Design the front sheet of a robot's lift module, which carries the operator's controls and the aerial. Heights are from the floor, lengths from the robot's centre, forward positive.

Four 22 mm panel controls face forward at height 420, at 138 and 198 mm to each side; their contact blocks reach 20 mm above centre. The aerial has a 12 mm thread and stands 72 mm above its seat, 218 mm left at 360. Cart tubes pass over it at 540. A stay below offers two M5 nuts at 364, 85 mm to each side, and can be made to suit your height. At the back the sheet meets a taller cover whose step has its face at 60. Side sheets are 1.5 mm thick, outer faces 540 apart. The base's shoulder below is at 314, and the front face belongs at 420.

People press the stop button hard. Wiped daily with alkaline cleaner. 400 a year.

Two things fix the top's height. The aerial needs 72 mm under the tubes at 540, and the contact blocks reach 440. At 453 mm the aerial passes with 15 mm to spare, and the blocks keep about 11 mm under the sheet.

The cleaner asks for stainless, so I use 1.5 mm 304. A single bend turns the top into the front wall, which ends at 316, 2 mm over the base's shoulder. The bend backs the wall near the buttons. Both edges are welded to the side sheets, so the sheet is 537 mm wide; it is passivated afterwards.

All openings are laser-cut in the flat: four of 22.5 mm for the controls, one of 12.5 mm for the aerial and two of 5.5 mm for the stay's screws. The top's rear edge runs under the step's riser, where the two sheets are welded together.

The model, in CadQuery:

```python
"""Console. z = 0 is the front wall's lower edge, 316 over the floor; x points right and y forward from the robot's centre."""

import cadquery as cq

HOUSING_W, HOUSING_L, HOUSING_Z, HOUSING_T = 540, 840, 316, 1.5
CONSOLE_Z = 453
STEP_Y = 60
BUTTON_Z, BUTTON_XS, BUTTON_HOLE = 420, (-198, -138, 138, 198), 22.5  # stop, reset, lamp, brake release; IEC 60947-5-1
ANTENNA_AT = (-218, 360)  # ahead of the coupled cart's cross tube
STAY_Y = 346
STAY_BOLTS = 170
STAY_SCREW = 18
CLEAR = {3: 3.4, 4: 4.5, 5: 5.5, 6: 6.6, 8: 9, 10: 11, 12: 12.5, 16: 16.2}
SIDES = (-1, 1)
STAY_NUTS = [(s * STAY_BOLTS / 2, STAY_Y + STAY_SCREW) for s in SIDES]


def bend_radius(t):
    return t if t < 3 else t + 1


front, top = HOUSING_L / 2, CONSOLE_Z - HOUSING_Z
back = STEP_Y - HOUSING_T
bend = bend_radius(HOUSING_T) + HOUSING_T

console = (
    cq.Workplane("YZ")
    .moveTo(back, top)
    .lineTo(front - bend, top)
    .tangentArcPoint((front, top - bend), relative=False)
    .lineTo(front, 0)
    .lineTo(front - HOUSING_T, 0)
    .lineTo(front - HOUSING_T, top - bend)
    .tangentArcPoint((front - bend, top - HOUSING_T), relative=False)
    .lineTo(back, top - HOUSING_T)
    .close()
    .extrude(HOUSING_W / 2 - HOUSING_T, both=True)
)

buttons = (
    cq.Workplane("XZ")
    .pushPoints([(x, BUTTON_Z - HOUSING_Z) for x in BUTTON_XS])
    .circle(BUTTON_HOLE / 2)
    .extrude(-HOUSING_L)
)
stay_holes = cq.Workplane("XY").pushPoints(STAY_NUTS).circle(CLEAR[5] / 2).extrude(2 * top)
antenna_hole = cq.Workplane("XY").pushPoints([ANTENNA_AT]).circle(CLEAR[12] / 2).extrude(2 * top)

result = console.cut(buttons).cut(stay_holes).cut(antenna_hole)
```
